- Carries the crown of a robot's domed cover from the foot of its lamp column.
- Datum: the column's axis and the underside of its lowest plate.
- That plate has a radius of 104 mm and six 4.5 mm holes at radius 87 mm, at 30, 90, 150 degrees and so on. Screws come up through them into threads above.
- The cover's crown is flat, 2.5 mm thick, with a hole of radius 118 mm. Its underside is level with the plate's underside. It has six countersunk 3.4 mm holes at radius 123.5 mm, at 0, 60, 120 degrees and so on.
- Six posts, 13 mm across flats, stand below the plate at radius 64.5 mm, in line with the plate's holes. Lamp leads hang down inside radius 95 mm, between those holes.
- Load: cover and trim, about 1 kg, and a hand resting on it with 50 N.
- 150 a year.

Plate and cover share one level, so a flat ring under both can join them without a bend. I laser-cut it from 3 mm aluminium 5052-H32, from radius 98 to 128 mm. That laps 6 mm under the plate and gives the cover a 10 mm seat.

The plate's holes lie further in, at 87 mm, where a full ring would foul the lamp leads. Six tabs, 18 mm wide, therefore reach inward to 78 mm and use the screws that are there already. They end about 6 mm short of the posts.

The cover's six screws need threads, so the ring is tapped M3 at 123.5 mm, 3 mm deep. That is enough for a light cover.

If one tab bears all of the 50 N, the lever to its hole is 36.5 mm. The 13.5 mm of metal beside the hole then sees 1,825/20.25 = 90 MPa, about half of what this alloy yields at.

CAD program (CadQuery, mm):

```python
"""Neck ring. Six tabs hold it to the column's lowest plate, by the screws in that plate's holes.
z = 0 is the ring's underside; the plate's underside, the datum, lies at z = 3."""

import cadquery as cq

CLEAR = {3: 3.4, 4: 4.5, 6: 6.6}
DOME_SCREW_R = 123.5
NECK_R = 128
LAMPS = 6
PLATE_R, PLATE_T, PLATE_LAP = 104, 3, 6
RIB_SCREW_R = 87

RIB_TURN = 180 / LAMPS  # the tabs and the plate's holes stand midway between the cover's screws

tabs = (
    cq.Workplane("XY")
    .polarArray(RIB_SCREW_R + 10, RIB_TURN, 360, LAMPS)
    .slot2D(38, 18)
    .extrude(PLATE_T)
)

ring = (
    cq.Workplane("XY")
    .circle(NECK_R)
    .circle(PLATE_R - PLATE_LAP)
    .extrude(PLATE_T)
    .union(tabs)
    .faces(">Z")
    .workplane(origin=(0, 0, PLATE_T))
    .polarArray(RIB_SCREW_R, RIB_TURN, 360, LAMPS)
    .hole(CLEAR[4])
    .faces(">Z")
    .workplane(origin=(0, 0, PLATE_T))
    .polarArray(DOME_SCREW_R, 0, 360, LAMPS)
    .hole(3)
)

result = ring
```
